Servos in a small robot's legs are held by their plastic flanges, clear of the plate behind them. This part bridges the distance at one flange hole.

- Flange underside: 24.7 mm above the bottom of the servo case. The case must clear the plate by 0.3 mm.
- Flange hole: 4.3 mm, through 2.5 mm of plastic. A flanged bush, 4.2 mm across and 2.4 mm long in the hole, centres an M2 screw that reaches 5 mm into this part.
- Plate: an M2 screw from behind reaches 4 mm in.
- The servo case is 3.75 mm from the hole's centre; the next hole in the same flange is 10 mm away. Where two servos stand end to end, the other's nearest hole is 7 mm away.
- At servo stall, about 12 N acts sideways at the flange end.
- The part must stay on the plate when the servo is removed.
- Indoor use; 40 a year.

The length follows from the servo: 24.7 + 0.3 = 25 mm. Separate threads at the two ends let the flange screw come out while the plate screw stays tight.

I turn it from 6061-T6 at 4 mm diameter. A plain 4 mm end would slip into the 4.3 mm flange hole, meet the bush and leave the flange loose, so the servo end has a collar 6 mm across and 1 mm thick. The collar still clears the case by 0.75 mm, and the nearest collar of the next servo by 1 mm.

Both ends are tapped M2 to 6.5 mm, more than either screw needs, and drilled to 8.5 mm, so solid metal remains in the middle. Taken as a plain cantilever, 12 N × 25 mm = 300 N mm on the threaded end's 5.9 mm³ gives 51 MPa, which 6061-T6 carries easily.

The plain end is tapped first. The collar end is then turned against a centre, because a rod this thin would push away from the tool.

The part in CadQuery (millimetres):

```python
"""Servo spacer. z = 0 is the plate's face, 0.3 mm below the bottom of the servo case; the collar is at the top."""

import cadquery as cq

M2 = 2.0
M25 = 2.5
TAP_DRILL = {M2: 1.6, M25: 2.05}
FLANGE_Z = 24.7
SEAT_D = 6.0
SERVO_GAP = 0.3  # between the case's bottom and the plate behind it
LEAD_IN = 0.3
SPACER_D = 4.0
COLLAR_T = 1.0  # the collar bears on the flange and is wider than its hole
STANDOFF_THREAD, STANDOFF_DRILLED = 6.5, 8.5  # depths at each end, tapped M2
SERVO_SPACER = FLANGE_Z + SERVO_GAP
diameter = SPACER_D
length = SERVO_SPACER
collar = True

core, point = TAP_DRILL[M2] / 2, 0.5
part = cq.Workplane("XY").circle(diameter / 2).extrude(length)
if collar:
    part = part.union(cq.Workplane("XY", origin=(0, 0, length)).circle(SEAT_D / 2).extrude(-COLLAR_T))

hole = (
    cq.Workplane("XZ")
    .polyline([
        (0, 0),
        (M2 / 2 + LEAD_IN, 0),
        (M2 / 2, LEAD_IN),
        (M2 / 2, STANDOFF_THREAD),
        (core, STANDOFF_THREAD),
        (core, STANDOFF_DRILLED),
        (0, STANDOFF_DRILLED + point),
    ])
    .close()
    .revolve(360, (0, 0, 0), (0, 1, 0))
)

result = part.cut(hole).cut(hole.mirror("XY", (0, 0, length / 2)))
```
